Customers bolt their arms to this piece, and it passes the servo's full 25.5 N·m from the shaft without play. Arms use M3 screws, eight on a 25 mm circle or eight on a 35 mm one.

Measure z in millimetres up from 0.4 above the housing's collar. The shaft comes up with a cone, 30° to the axis, Ø11.95 at z=0.3 and down to a Ø10 neck. From z=5.1 to its end at 11.7 it has an 18-tooth spline, module 0.6, 25°, Ø11.82 over the tips, with an M5 thread in the end. The centre screw has a 15×1.2 washer. The collar is 20 across and the rest of the housing lies lower, below z=-2. The arm's face should end up at about z=13. Outdoors; 800 a year.

Play here can't be corrected by anything upstream, so the disc is a push fit on the spline and is drawn down onto the shaft's cone. I turn it from 7075-T6, drill it and broach the spline right through. On 6.3 mm of engaged length and 0.71 mm of tooth height the flanks see 25,500 / (5.56 × 18 × 0.71 × 6.3) = 57 MPa, which this alloy carries.

The hub is 20 mm across and 9.5 mm high. The plate is 40 mm across and 3.5 mm thick, with M3 threads right through. The inner circle's holes clear the hub by 1 mm, so long screws can pass beside it.

A recess 15.4 mm across and 1 mm deep takes the washer. Its floor lies at z = 12, 0.3 mm above the shaft's end, so the screw clamps the disc on its cone and doesn't bottom on the shaft. The washer stands 0.2 mm proud of the plate, with the screw's head on top of it, so each arm needs a centre hole 16 mm across to sit flat.

The part in build123d (millimetres):

```python
"""Output disc."""

import math
from collections import namedtuple
from functools import cache
from build123d import *

LID_H, CASE_H, COVER_H, COLLAR_H = 4.5, 45, 28.5, 2.6
LID_Z = 0.5
CASE_Z = LID_Z + LID_H
COVER_Z = CASE_Z + CASE_H
LEAD_IN = 0.3
M3 = 3
DECK_Z = 37
Gear = namedtuple("Gear", "module teeth shift face thinned addendum pressure_angle", defaults=[1, 20])
LOWER_JOURNAL_L = 6
OUTPUT_Z = CASE_Z + DECK_Z - LOWER_JOURNAL_L
CONE_AT = 45.8
SPLINE_AT = 50.6
OUTPUT_L = 57.2
SEAL_TRACK_D = 11.95  # the large end of the shaft's cone
CONE_ANGLE = 30
SPLINE_NECK_D = 10
SPLINE = Gear(0.6, 18, 0.65, OUTPUT_L - SPLINE_AT, 0.03, 0.2, 25)
DISC_D, DISC_T, HUB_D, HUB_H, HUB_GAP = 40, 3.5, 20, 9.5, 0.4
DISC_RECESS_D, DISC_RECESS = 15.4, 1
DISC_CIRCLES = (25, 35)
DISC_HOLES = 8
DISC_SPLINE_MAJOR, DISC_SPLINE_MINOR = 12, 10.4
DISC_Z = COVER_Z + COVER_H + COLLAR_H + HUB_GAP
CONE_SLOPE = 2 * math.tan(math.radians(CONE_ANGLE))  # of the diameter
DISC_MOUTH_D = SEAL_TRACK_D + (OUTPUT_Z + CONE_AT - DISC_Z) * CONE_SLOPE
UP = (Align.CENTER, Align.CENTER, Align.MIN)


def polar(radius, degrees):
    return radius * math.cos(math.radians(degrees)), radius * math.sin(math.radians(degrees))


def from_above(spots, z):
    return Locations(*[(x, y, z) for x, y in spots])


def tip_diameter(gear):
    return gear.module * (gear.teeth + 2 * gear.addendum + 2 * gear.shift)


def root_diameter(gear):
    return gear.module * (gear.teeth - 2.5 + 2 * gear.shift)


@cache
def teeth(gear, tip=None, root=None):
    """The outline of involute teeth, one of them centred on +x."""
    angle = math.radians(gear.pressure_angle)
    base = gear.module * gear.teeth / 2 * math.cos(angle)
    tip, root = (tip or tip_diameter(gear)) / 2, (root or root_diameter(gear)) / 2
    at_base = (math.pi / 2 + 2 * gear.shift * math.tan(angle) - gear.thinned / gear.module) / gear.teeth + math.tan(angle) - angle
    foot = root if root > base - 0.02 else base
    radii = [foot + (tip - foot) * k / 4 for k in range(5)]
    rolls = [math.acos(min(1, base / r)) for r in radii]
    flank = [(r, math.degrees(at_base - math.tan(roll) + roll)) for r, roll in zip(radii, rolls)]
    pitch, at_foot, at_tip = 360 / gear.teeth, flank[0][1], flank[-1][1]
    edges = []
    for middle in (k * pitch for k in range(gear.teeth)):
        for side in (-1, 1):
            edges.append(Edge.make_spline([Vector(polar(r, middle + side * half)) for r, half in flank]))
            if foot > root:
                edges.append(Edge.make_line(polar(root, middle + side * at_foot), polar(foot, middle + side * at_foot)))
        edges.append(Edge.make_three_point_arc(*[polar(tip, middle + a) for a in (-at_tip, 0, at_tip)]))
        edges.append(Edge.make_three_point_arc(*[polar(root, middle + a) for a in (at_foot, pitch / 2, pitch - at_foot)]))
    with BuildSketch() as outline:
        add(Face(Wire(edges)))
    return outline.sketch


def spline_bore():
    """The disc's spline, with a tooth on +x."""
    return teeth(SPLINE._replace(thinned=0), DISC_SPLINE_MAJOR, DISC_SPLINE_MINOR).rotate(Axis.Z, 180 / SPLINE.teeth)


DISC_SCREWS = [polar(circle / 2, k * 360 / DISC_HOLES) for circle in DISC_CIRCLES for k in range(DISC_HOLES)]

top = HUB_H + DISC_T
with BuildPart() as disc:
    Cylinder(HUB_D / 2, HUB_H, align=UP)
    with Locations((0, 0, HUB_H)):
        Cylinder(DISC_D / 2, DISC_T, align=UP)
    chamfer(disc.edges().group_by(Axis.Z)[0] + disc.edges().filter_by(GeomType.CIRCLE).group_by(SortBy.RADIUS)[-1], LEAD_IN)
    with Locations((0, 0, top)):
        Hole(DISC_RECESS_D / 2, DISC_RECESS)
    with from_above(DISC_SCREWS, top):
        Hole(M3 / 2, DISC_T)
    # The spline is broached through and masked from the anodising; the centre screw draws the cone in its mouth onto the shaft's
    extrude(spline_bore(), top, mode=Mode.SUBTRACT)
    Cone(DISC_MOUTH_D / 2, SPLINE_NECK_D / 2, (DISC_MOUTH_D - SPLINE_NECK_D) / CONE_SLOPE, align=UP, mode=Mode.SUBTRACT)

result = disc.part
```
